A sand-sowing robot has a sheet-metal tower on its hood, and this part closes the tower's underside, from its rear wall down to the hood. Measure from the top edge of the hood's rear face, which falls 6 degrees off upright, rearward going down. The tower's side panels, 625 mm apart, ask for an underside from a point 264 mm behind and 197 above that edge to one 13 ahead and 118 above, then down to the hood. Four M6 threads wait in the hood 22 mm down its face, 152 and 230 mm either side of the middle; a slot for moving links starts 55 mm down. A 160 g camera (in the middle) and a 90 g antenna (210 mm to the right) hang by M16 studs, 150 mm in from the underside's rear edge. It lives in sun and blown sand. We need 20 a year, and the tower must come off for service.

The part carries almost nothing, so it is a skin: 1.5 mm DC01, laser-cut, with one bend of about 80 degrees where the underside turns down to the hood. A single bent sheet saves a 625 mm weld in that inner corner.

The lower leg runs 38 mm down over the hood's rear face. That leaves 16 mm of sheet below the screw line and ends 17 mm short of the slot. The four screw holes are 8 mm for M6, which gives 1 mm all round to take up the error of two welded sheet boxes.

Camera and antenna get 16.5 mm holes, each clamped by a nut from inside. The side edges stay plain and are welded to the side panels, and the rear edge likewise to the tower's rear wall. Free edges are broken by 0.2 mm so that the powder coat holds on them, and it goes on after welding.

The part in FreeCAD (millimetres):

```python
"""Tower back, drawn in the robot's own frame: x runs rearward, y to the right, z up.
The top edge of the hood's rear face, from which the brief measures, lies at x = 801.5, z = 1065.2."""

import math
import FreeCAD as App
import Part
from FreeCAD import Vector

SKIRT_T, HOOD_T = 1.5, 1.5
BEND_R = 2  # inside radius
EDGE_BREAK = 0.2  # at 45 degrees, on the cut edges of panels, plates and tubes that are too long to tumble
LEDGE_Z = 798
HOOD_Z, HOOD_X1 = LEDGE_Z + SKIRT_T, 829
ROOF_Z, ROOF_X1, ROOF_Y = 1065, 800, 314
TOWER_X2 = 1066
NOTCH_Z = 1183
CHIN_Z = 1262
TOWER_LAP = 38
TOWER_SCREW_Y = (-230, -152, 152, 230)
LAP_SCREW = 22
CAMERA_S, PUCK_Y = 150, 210  # under the tower's chin
Y = Vector(0, 1, 0)

BACK = Vector(HOOD_X1 - ROOF_X1, 0, HOOD_Z - ROOF_Z).normalize()
BACK_OUT = BACK.cross(Y)
HOOD_BACK = Vector(ROOF_X1, 0, ROOF_Z) + BACK_OUT * HOOD_T  # outside of the rear
TOWER_NOTCH = HOOD_BACK + BACK * ((NOTCH_Z - HOOD_BACK.z) / BACK.z)
TOWER_Y = ROOF_Y - HOOD_T
CHIN_END = Vector(TOWER_X2, 0, CHIN_Z)
CHIN = (TOWER_NOTCH - CHIN_END).normalize()
CHIN_OUT = CHIN.cross(Y)

# The bend between the chin and the back
depth = (BEND_R + HOOD_T) * math.tan(CHIN.getAngle(BACK) / 2)
chin_bend = TOWER_NOTCH - CHIN * depth
back_bend = TOWER_NOTCH + BACK * depth
centre = chin_bend + CHIN_OUT * (BEND_R + HOOD_T)
to_notch = (TOWER_NOTCH - centre).normalize()

# Section of the sheet, with the breaks of its two end edges
lap = HOOD_BACK + BACK * TOWER_LAP
chin_bend_out = chin_bend + CHIN_OUT * HOOD_T
back_bend_out = back_bend + BACK_OUT * HOOD_T
inner_arc = Part.Arc(chin_bend, centre + to_notch * (BEND_R + HOOD_T), back_bend).toShape()
outer_arc = Part.Arc(back_bend_out, centre + to_notch * BEND_R, chin_bend_out).toShape()
back_lines = Part.makePolygon([
    back_bend,
    lap - BACK * EDGE_BREAK,
    lap + BACK_OUT * EDGE_BREAK,
    lap + BACK_OUT * (HOOD_T - EDGE_BREAK),
    lap + BACK_OUT * HOOD_T - BACK * EDGE_BREAK,
    back_bend_out,
])
chin_lines = Part.makePolygon([
    chin_bend_out,
    CHIN_END + CHIN_OUT * HOOD_T + CHIN * EDGE_BREAK,
    CHIN_END + CHIN_OUT * (HOOD_T - EDGE_BREAK),
    CHIN_END,  # here the bent panels keep a square inner edge, to be fitted up and welded
    chin_bend,
])
section = Part.Face(Part.Wire([inner_arc] + back_lines.Edges + [outer_arc] + chin_lines.Edges))
part = section.translated(Y * -TOWER_Y).extrude(Y * (2 * TOWER_Y))

holes = []
for y in TOWER_SCREW_Y:
    place = HOOD_BACK + BACK * LAP_SCREW + Y * y
    holes.append(Part.makeCylinder(4, 10, place - BACK_OUT * 5, BACK_OUT))
for y in (0, PUCK_Y):  # camera and radio antenna
    place = CHIN_END + CHIN * CAMERA_S + Y * y
    holes.append(Part.makeCylinder(8.25, 10, place - CHIN_OUT * 5, CHIN_OUT))

# Breaks of the outer side edges, which end at the bend
wedges = []
for start, end, up in ((CHIN_END, chin_bend, CHIN_OUT), (back_bend, lap, BACK_OUT)):
    for side in (-1, 1):
        corner = start + up * HOOD_T + Y * (side * TOWER_Y)
        inward = Y * -side
        ring = [corner + (inward * u + up * v) * EDGE_BREAK for u, v in ((2, 1), (-1, 1), (-1, -2))]
        wedges.append(Part.Face(Part.makePolygon(ring + [ring[0]])).extrude(end - start))

result = part.cut(holes).cut(wedges)
Part.show(result)
```
